A water chiller of about 85 kg, with its centre 175 mm out, hangs on the back of a control cabinet, and this is the wall by which it hangs. Measured from the wall's middle and seen from the chiller's side, M8 threads in the cabinet's posts lie at x ±353, y -245 and +295 mm; a 60 mm hose grommet passes at (150, -210), and at (-192, -133) a cable entry's nuts and screw ends stand out of the cabinet within 100 x 50 mm. The chiller is 766 mm wide inside its side panels and 710 mm high; the panels have M4 screws 15 mm from the wall's cabinet face at heights 0 and ±330 mm, the chiller's floor is welded on near the lower edge, and 120 are built a year.

The wall carries the whole chiller, yet the forces are modest: the two upper screws each see about 85 x 9.81 x 0.175 / 0.54 / 2 = 135 N of pull, and all four share 830 N of weight. Steel sheet DC01 of 2 mm is enough, laser-cut with all its openings and folded on the brake.

Both upright edges turn 28 mm into the chiller. These flanges stiffen the wall next to the hanging screws and give the side panels something to screw to. Thin sheet holds no useful M4 thread, so each flange has three 5.4 mm holes for clinch nuts, drilled in a jig after folding so that the bend's tolerance doesn't shift them.

The four hanging holes are 9 mm, for M8. The cable entry gets a plain 100 x 50 mm window, which clears its nuts and lets the wall lie flat on the cabinet. The wall is coated after it is welded to the floor.

CAD program (build123d, mm):

```python
"""Chiller front. Seen from inside: x is the cabinet's -x."""

import math
from typing import NamedTuple
from build123d import *

CENTRE = ((0, 0),)
PITCH = {3: 0.5, 4: 0.7, 5: 0.8, 6: 1, 8: 1.25, 10: 1.5, 11: 0.75, 12: 1.75, 14: 1, 16: 2, 20: 1.5, 22: 1, 24: 1, 25: 1.5, 30: 1, 32: 1, 36: 1.5}  # M11, M14, and from M20 on, fine threads
CLEAR = {3: 3.4, 4: 4.5, 5: 5.5, 6: 6.6, 8: 9, 10: 11, 12: 13.5, 16: 17.5}
LEAD_IN = 0.6
CLINCH = {4: (5.4, 7.9), 5: (6.4, 8.7)}  # self-clinching nuts in thin sheet: hole and body


def on_x(x, y=0, z=0, way=1):
    """A face square to X that looks the given way; its second axis is Z."""
    return Plane((x, y, z), x_dir=(0, way, 0), z_dir=(way, 0, 0))


def corners(w, h, x=0, y=0):
    return tuple((x + i * w / 2, y + j * h / 2) for i, j in ((-1, -1), (1, -1), (1, 1), (-1, 1)))


class Cut(NamedTuple):
    """A machined feature. face: all over the plane is taken off, depth high; bore, seat (H7, with a lead-in), pocket, drill, ream, tap: depth under the plane."""
    kind: str
    plane: Plane
    size: object  # a diameter, or (width, height, corner radius)
    depth: float
    spots: tuple = CENTRE


CAB_W = 770
CAB_LOW = 90
PANEL_T = 2
TUBE = 60
FRAME_SIDE = CAB_W / 2 - PANEL_T
POST_X = FRAME_SIDE - TUBE / 2
WATER_PORT = (-150, 235)
WATER_PORT_D = 60
ENTRY_AT = (192, 312)
ENTRY = (100, 50, 6)
CHILLER_D = 350
CHILLER_TOP = 800
CHILLER_Z = (CAB_LOW + CHILLER_TOP) / 2
CHILLER_HANGERS = (200, 740)
SIDE_HOLES = tuple((y, z) for y in (-160, 160) for z in (-330, 0, 330))


def outline(points):
    """A face from corners (x, y) or (x, y, radius)."""
    with BuildSketch() as sketch:
        Polygon(*[p[:2] for p in points], align=None)
        for p in points:
            if len(p) > 2 and p[2]:
                fillet(sketch.vertices().sort_by_distance((p[0], p[1], 0))[0], p[2])
    face = sketch.sketch.face()
    return face if face.normal_at().Z > 0 else -face


def oblong(w, h, r=0, x=0, y=0):
    return outline([(*p, r) for p in corners(w, h, x, y)])


def turned(profile, plane=Plane.XY):
    """Corners (diameter, z) or (diameter, z, radius) turned about the plane's normal."""
    return plane.location * Solid.revolve(Plane.XZ * outline([(p[0] / 2, *p[1:]) for p in profile]), 360, Axis.Z)


def machine(cuts):
    """Takes the machined features off the piece that is being built."""
    for kind, plane, size, depth, spots in cuts:
        low, high = (0, depth) if kind == "face" else (-depth, 0)
        if kind == "tap":
            core, floor = size - PITCH[size], low - 3 * PITCH[size]
            tool = turned([(0, floor), (core, floor), (core, low), (size, low), (size, 0), (0, 0)])
        elif kind == "seat":
            tool = turned([(0, low), (size, low), (size, -LEAD_IN), (size + 2 * LEAD_IN, 0), (0, 0)])
        elif isinstance(size, tuple):
            tool = Solid.extrude(Pos(0, 0, low) * oblong(*size), (0, 0, depth))
        else:
            tool = Solid.make_cylinder(size / 2, depth, Plane.XY.offset(low))
        add([plane.location * Pos(*spot) * tool for spot in spots], mode=Mode.SUBTRACT)


def holes(size, spots=CENTRE):
    """Cuts round holes of a diameter, or windows (width, height, radius), out of the sketch that is being drawn."""
    with Locations(*spots):
        if isinstance(size, tuple):
            RectangleRounded(size[0], size[1], min(size[2], min(size[:2]) / 2 - 0.001), mode=Mode.SUBTRACT)
        else:
            Circle(size / 2, mode=Mode.SUBTRACT)


def shifted(spots, x, y):
    return tuple((x + u, y + v) for u, v in spots)


def fold(folds, t):
    """Adds flanges to the sheet that is being built. Each: the ends of its edge, with the sheet on their left, and legs (angle, flat length); the inside radius is 1.5 t."""
    for start, end, legs in folds:
        edge = Vector(*end) - Vector(*start)
        at = Plane(Vector(*start), x_dir=(edge.Y, -edge.X, 0), z_dir=-edge)
        for angle, length in legs:
            pivot = at.from_local_coords((0, 2.5 * t if angle > 0 else -1.5 * t))
            strip = Face(Wire.make_polygon([at.from_local_coords(p) for p in ((0, 0, 0), (0, t, 0), (0, t, -edge.length), (0, 0, -edge.length))]))
            axis = Axis(pivot, at.z_dir * math.copysign(1, angle))
            add(Solid.revolve(strip, abs(angle), axis))
            way = at.x_dir.rotate(Axis((0, 0, 0), axis.direction), abs(angle))
            add(Solid.extrude(strip.rotate(axis, abs(angle)), way * length))
            at = Plane(Vector(Vertex(at.origin).rotate(axis, abs(angle))) + way * length, x_dir=way, z_dir=at.z_dir)


def setback(t, angle=90):
    """How much of an outside size a bend takes."""
    return 2.5 * t * math.tan(math.radians(angle / 2))


HANGER_HOLES = tuple((x, z) for x in (-POST_X, POST_X) for z in CHILLER_HANGERS)
WALL = (CAB_W - 2 * PANEL_T, CHILLER_TOP - CAB_LOW)
WALL_FLANGE = 28
WALL_FOLDS = [((side * (WALL[0] / 2 - setback(PANEL_T)), -side * WALL[1] / 2), (side * (WALL[0] / 2 - setback(PANEL_T)), side * WALL[1] / 2), [(90, WALL_FLANGE - setback(PANEL_T))]) for side in (1, -1)]
WALL_CUTS = [Cut("drill", on_x(side * WALL[0] / 2, 0, CHILLER_D / 2 - SIDE_HOLES[-1][0], side), CLINCH[4][0], PANEL_T + 1, tuple((z, 0) for y, z in SIDE_HOLES if y > 0)) for side in (1, -1)]

with BuildPart() as wall:
    with BuildSketch():
        Rectangle(WALL[0] - 2 * setback(PANEL_T), WALL[1])
        holes(CLEAR[8], shifted(HANGER_HOLES, 0, -CHILLER_Z))
        holes(WATER_PORT_D, [(-WATER_PORT[0], WATER_PORT[1] - CHILLER_Z)])
        holes(ENTRY, [(-ENTRY_AT[0], ENTRY_AT[1] - CHILLER_Z)])
    extrude(amount=PANEL_T)
    fold(WALL_FOLDS, PANEL_T)
    machine(WALL_CUTS)

result = wall.part
```
